The battery of a robotic mower goes in from below, through an opening in the floor of its housing. We need the seal between that floor and the hatch; the machine is hosed down and stands in wet grass.

Datum is the opening's centre. The opening is 82 × 148 mm with 5 mm corners, in a flat floor. The hatch plate is 96 × 188 mm with 10 mm corners. A cradle on the hatch, 80 × 146 mm outside, rises through the opening. Six round stops of 8.1 mm stand on the plate, at 0 and ±22 mm along the short side and ±85 mm along the long one. Screws pass through them, and they hold the faces 2.0 mm apart. The plate is plastic and must not bow under the seal's pressure. The seal is renewed with the battery. 60,000 a year.

The stops fix the gap at 2 mm, so the seal has to be soft and thicker than that. I take 3 mm closed-cell EPDM foam of a soft grade: it is squeezed by a third, which takes up unevenness in two moulded faces without a load that bows the plate. The cells must be closed: open-cell foam squeezed by only a third soaks up water and lets it through to the battery.

The outline follows the hatch, 96 × 188 mm with 10 mm corners. The window is 82 × 148 mm, as the opening, and clears the cradle by 1 mm all round. That leaves bands 7 mm wide on the long sides and 20 mm on the short ones, where the screws are.

Six holes of 8.8 mm pass the stops with about 0.35 mm to spare all round, so the foam is not pinched on them. Between holes and window 6.6 mm of foam remains, so water that comes in past a screw still meets an unbroken seal.

A flat shape with no steps is cut from sheet in one stroke of a steel-rule die.

CAD program (CadQuery, mm):

```python
"""Hatch gasket."""

import cadquery as cq

SIDES = (-1, 1)  # left, right


def both(points):
    """Each (x, y, ...) on the left and on the right."""
    return [(p[0], side * p[1], *p[2:]) for p in points for side in SIDES]


BATTERY_X = 186
BATTERY_L = 74
BATTERY_W = 140
HATCH_L = 96
HATCH_W = 188
HATCH_Y = 85
GASKET_T = 3
HATCH_STOP = 8
HATCH_SCREWS = both([(BATTERY_X + dx, HATCH_Y) for dx in (-22, 0, 22)])

opening = (
    cq.Workplane("XY")
    .rect(BATTERY_L + 8, BATTERY_W + 8)
    .extrude(GASKET_T)
    .edges("|Z")
    .fillet(5)
)

gasket = (
    cq.Workplane("XY")
    .rect(HATCH_L, HATCH_W)
    .extrude(GASKET_T)
    .edges("|Z")
    .fillet(10)
    .faces(">Z")
    .workplane(origin=(0, 0, 0))
    .pushPoints([(x - BATTERY_X, y) for x, y in HATCH_SCREWS])
    .hole(HATCH_STOP + 2 * 0.4)
    .cut(opening)
)

result = gasket
```
